The dial gauge in a vacuum cabinet's door is joined to the chamber through a polycarbonate cap. When the cabinet is vented, air rushes in. This small part sits in the cap's hole and throttles the air on its way to the gauge.

Measured from the cap's end face, which looks into the chamber:
- The hole is 4.9 mm in diameter and 4.1 mm deep. An O-ring lies at its bottom and must not be touched.
- Behind that is the gauge's tip, with a hole of 2.5 mm. The passage must be narrower than this.
- The end face is flat over 27 mm diameter. The front edge of the nearest shelf is 7.5 mm away.

The part has to stay in place for good. Air left in the gauge can push it out with 1 bar over the hole, 0.1 x 19 = 2 N. It meets vapour from drying samples and is wiped with neutral detergent, at 5 to 40 °C. We need 3,000 a year.

A bore of 1.5 mm has 36% of the area of the gauge's own 2.5 mm hole, so it is the narrowest place on the way in. How far it softens the jolt of venting is to be tested.

The part is round throughout and only 3,000 are needed, so it is turned from bar, with no tool to pay for. Stainless 316 stands up to the samples' vapour and to washing. Being metal, it can also be pushed in warm: the polycarbonate softens round the 5 mm shank and flows into a groove 1 mm wide and 0.4 mm deep under the head. That holds far more than 2 N without glue.

The shank is 3.8 mm long in a hole of 4.1 mm and so stays off the O-ring. A 0.5 mm chamfer leads it in. The 12 mm head lands on the cap and sets the depth. It is 5 mm high, which leaves 2.5 mm of depth before the shelf, and its rim is chamfered by 1 mm so that it doesn't catch the cloth.

CAD program (FreeCAD, mm):

```python
"""Gauge inlet. A restrictor that spares the gauge the rush of air; its shank points to -z."""

import FreeCAD as App
import Part
from FreeCAD import Vector

INLET_D, INLET_H, INLET_CHAMFER, INLET_BORE = 12, 5, 1, 1.5
INLET_SHANK = 5
INLET_L = 3.8
INLET_GROOVE = 1
INLET_GROOVE_D = 4.2


def turned(points):
    """A solid of revolution about z from its half section (radius, z)."""
    corners = [Vector(x, 0, z) for x, z in points]
    profile = Part.Face(Part.makePolygon(corners + corners[:1]))
    return profile.revolve(Vector(0, 0, 0), Vector(0, 0, 1), 360)


r, head = INLET_SHANK / 2, INLET_D / 2

result = turned([(INLET_BORE / 2, INLET_H), (head - INLET_CHAMFER, INLET_H), (head, INLET_H - INLET_CHAMFER), (head, 0), (INLET_GROOVE_D / 2, 0), (INLET_GROOVE_D / 2, -INLET_GROOVE),
               (r, -INLET_GROOVE), (r, 0.5 - INLET_L), (r - 0.5, -INLET_L), (INLET_BORE / 2, -INLET_L)])
Part.show(result)
```
